One plate is needed this year to back the bending punches of a press die; it fills the 25 mm between upper shoe and punch plate, in a room from x −230 to 134 and y ±340 (mm, from the die's centre). Below it hang the punch plate, y ±194, by M10 screws at x −210, −50, 114, y ±170, and two punches by M6 screws at (43, 104), (87, 88), (−13, 25), (2, −95); 12 mm dowels pass at (−210, −105) and (112, −40), and springs that need 40 mm holes reach up to the shoe at x −170, −8, 45, y ±170. From above come 20 mm guide pins with 5 mm heads at x −188, 90, y ±207, and 16 mm shoulder bolts at x −118, 0, y ±207, their heads 14.5 mm above its underside, which carry 12 kN together; wipers press up with an estimated 45 kN on 1,500 mm².

Punches push up on this plate and a stripper hangs from it, so it has to be flat, and strong enough for threads. Pre-hardened 42CrMo4 gives both without quenching, which could warp it. The wipers' pressure is 45,000 / 1,500 = 30 N/mm².

It measures 360 × 456 × 25 mm, 2 mm short of the room at left and right. The M10 and M6 holes for punch plate and punches are threaded right through, so these can be mounted on the bench. Six M10 screws hold the plate to the shoe from below; they lie at y ±207, outside the punch plate, where a key still reaches them.

Recesses 5 mm deep take the guide pins' heads flush. The shoulder bolts bear on 14.5 mm of steel, with 12 / 4 = 3 kN each. The springs pass through plain 40 mm holes.

The plate is milled from both sides and ground. Pin holes are then wire cut and dowel holes jig ground, because they set the stripper and punches in line.

The part in CadQuery (millimetres):

```python
"""Form backing plate."""

import cadquery as cq

SHOE_T = 50
PRESS_FIT = 0.02
PARALLEL_H = 100
STRIP_T = 1.5
PITCH = 108
FIRST_STATION = 545


def station(n):
    return FIRST_STATION - (n - 1) * PITCH


def at(n, points):
    """Points of station n, from the die's centre lines."""
    return [(station(n) + x, y) for x, y in points]


FACE_SCREWS = dict(joggle=[(38, 104), (82, 88)], setting=[(90, 25), (105, -95)])  # M6
SUB_T = 32
DIE_T = 35
STRIPPER_T = 25
BACKING_T = 25
PUNCH_L = 63
PUNCH_ENTRY = 1
HEAD_T = 5
STRIPPER_TRAVEL = 10
SHOE_TOP = PARALLEL_H + SHOE_T
SUB_TOP = SHOE_TOP + SUB_T
DIE_FACE = SUB_TOP + DIE_T
STRIPPER_Z = DIE_FACE + STRIP_T - STRIPPER_TRAVEL  # hanging on its bolts
BACKING_Z = DIE_FACE - PUNCH_ENTRY + PUNCH_L
PLATE_Y = 228
CUT_SEAM, FORM_SEAM, SEAM_GAP, PLATE_R = 133, -229, 2, 3
MIDDLE_SPAN = (FORM_SEAM + SEAM_GAP / 2, CUT_SEAM - SEAM_GAP / 2)


def rows(xs, y):
    return [(x, side * y) for x in xs for side in (-1, 1)]


HANDLING_DEPTH = 15
ROW_Y = 207
SPRING_Y = 170
GUIDE_PIN_D = 20
GUIDE_PIN_SEAT = 24
SPRING_HOLE = 40
BOLT_L = 60
BOLT_HOLE = 16.5
BOLT_WAY = 25
BOLT_SEAT = STRIPPER_Z + STRIPPER_T + BOLT_L - BACKING_Z

GUIDE_PINS = rows((-188, 90), ROW_Y)
STRIPPER_BOLTS = rows((-118, 0), ROW_Y)
STRIPPER_SPRINGS = rows((-170, -8, 45), SPRING_Y)
PUNCH_PLATE_SCREWS = rows((-210, -50, 114), SPRING_Y)
UPPER_DOWELS = [(-210, -105), (112, -40)]
STRIPPER_HANDLING = (-155, 55)
BACKING_SCREWS = rows((-214, -55, 117), ROW_Y)  # M10
METRIC = {10: (1.5, 11, 16, 8, 18)}
SINK = 2  # heads lie so far under the face

PUNCH_SCREWS = at(6, FACE_SCREWS["joggle"]) + at(7, FACE_SCREWS["setting"])

m = 10
pitch, clearance, _, _, head_bore = METRIC[m]

plate = (
    cq.Workplane("XY")
    .center(sum(MIDDLE_SPAN) / 2, 0)
    .rect(MIDDLE_SPAN[1] - MIDDLE_SPAN[0], 2 * PLATE_Y)
    .extrude(BACKING_T)
    .edges("|Z")
    .fillet(PLATE_R)
)

# Blind threads in upright faces
handling = [(x, 0) for x in STRIPPER_HANDLING]
handling_holes = (
    cq.Workplane("XZ", origin=(0, -PLATE_Y, BACKING_T / 2))
    .pushPoints(handling)
    .circle(m / 2)
    .extrude(-HANDLING_DEPTH)
    .pushPoints(handling)
    .circle((m - pitch) / 2)
    .extrude(-(HANDLING_DEPTH + 3 * pitch))
)
plate = plate.cut(handling_holes).cut(handling_holes.mirror("XZ"))

plate = (
    plate.faces("<Z")
    .workplane(origin=(0, 0, 0))
    .pushPoints(BACKING_SCREWS)
    .cboreHole(clearance, head_bore, m + SINK)
)

result = (
    plate.faces(">Z")
    .workplane(origin=(0, 0, 0))
    .pushPoints(PUNCH_PLATE_SCREWS)
    .hole(10)
    .pushPoints(UPPER_DOWELS)
    .hole(12 + PRESS_FIT)
    .pushPoints(STRIPPER_SPRINGS)
    .hole(SPRING_HOLE)
    .pushPoints(GUIDE_PINS)
    .cboreHole(GUIDE_PIN_D, GUIDE_PIN_SEAT, HEAD_T)
    .pushPoints(STRIPPER_BOLTS)
    .cboreHole(BOLT_HOLE, BOLT_WAY, BACKING_T - BOLT_SEAT)
    .pushPoints(PUNCH_SCREWS)
    .hole(6)
)
```
